3,000 a year: the pivot at each end of the rod that tilts a robot's upper arm.

Datum is the rod's middle plane. The rod's eye holds a self-aligning bearing, bore 50 mm, 28 mm wide, centred on that plane. A fork straddles it, with legs from 34 to 72 mm on both sides and 60 H7 bores in line. In the far leg sits a loose sleeve, bore 50.1 mm, reaching from the bearing to 74 mm.

The pivot must not turn in the fork, and must hold the bearing's inner ring tight. It has to go in and come out from one side. The drive's peak is 11 kN m on a 400 mm crank, and the rod comes within 25° of the crank's line. Motion is back and forth under reversing load, in oil mist.

Worst is the flat linkage: 11,000 / (0.4 · sin 25°) = 65 kN. Between the legs' middles, 53 mm out, the pin bends with 32.5 kN · (53 − 7) mm = 1.5 kN m. At 50 mm diameter that is 122 MPa, modest for quenched and tempered 42CrMo4 under a reversing load. Until the loose sleeve's play is taken up, the near leg carries the pin alone. Even the whole 65 kN · 34 mm = 2.2 kN m at that leg's inner face gives only 107 MPa, as the pin is 59.5 mm thick there.

The diameters fall from one end to the other, so the pin enters from one side. An 8 mm head of 70 mm stops on the near leg. Next comes a 60.09 mm seat, pressed into that leg's bore, which keeps the pin from turning. A 59.5 mm length then ends in a shoulder at the bearing's inner ring.

From there 50 mm carries bearing and sleeve, up to an M50 × 1.5 thread. Its ring nut pulls sleeve, inner ring and shoulder together. The thread begins inside the sleeve, so the nut can tighten fully.

The model, in CadQuery:

```python
"""Rod pin."""

import cadquery as cq

LEAD = 1  # lead-in of bores and shaft ends
PIN_FIT = 0.09

B22210_BORE, B22210_WIDTH = 50, 28
KM10_BORE = 50
FORK_IN = 34
FORK_OUT = 72
PIN_D = 60
NUT_Y = FORK_OUT + 2

HEAD_D = PIN_D + 10
HEAD_END = -FORK_OUT - 8
SEAT_D = PIN_D - 0.5
SEAT_END = -B22210_WIDTH / 2
GROOVE_D = KM10_BORE - 2.4
GROOVE_LEAD = (KM10_BORE - GROOVE_D) / 4
THREAD_END = NUT_Y + 13

# (diameter, length) points
profile = [
    (0, HEAD_END),
    # head
    (HEAD_D - 2 * LEAD, HEAD_END),
    (HEAD_D, HEAD_END + LEAD),
    (HEAD_D, -FORK_OUT - LEAD),
    (HEAD_D - 2 * LEAD, -FORK_OUT),
    # fit in the fork
    (PIN_D + PIN_FIT, -FORK_OUT),
    (PIN_D + PIN_FIT, -FORK_IN),
    # shoulder for the bearing
    (SEAT_D, -FORK_IN),
    (SEAT_D, SEAT_END - LEAD),
    (SEAT_D - 2 * LEAD, SEAT_END),
    # bearing seat
    (B22210_BORE, SEAT_END),
    (B22210_BORE, NUT_Y - 6 - GROOVE_LEAD),
    (B22210_BORE - 2 * GROOVE_LEAD, NUT_Y - 6),
    # groove
    (GROOVE_D, NUT_Y - 6),
    (GROOVE_D, NUT_Y - 2),
    # nut end
    (KM10_BORE - 2 * GROOVE_LEAD, NUT_Y - 2),
    (KM10_BORE, NUT_Y - 2 + GROOVE_LEAD),
    (KM10_BORE, THREAD_END - LEAD),
    (KM10_BORE - 2 * LEAD, THREAD_END),
    (0, THREAD_END),
]

pin = (
    cq.Workplane("XZ")
    .polyline([(d / 2, z) for d, z in profile])
    .close()
    .revolve(360, (0, 0), (0, 1))
)

result = pin
```
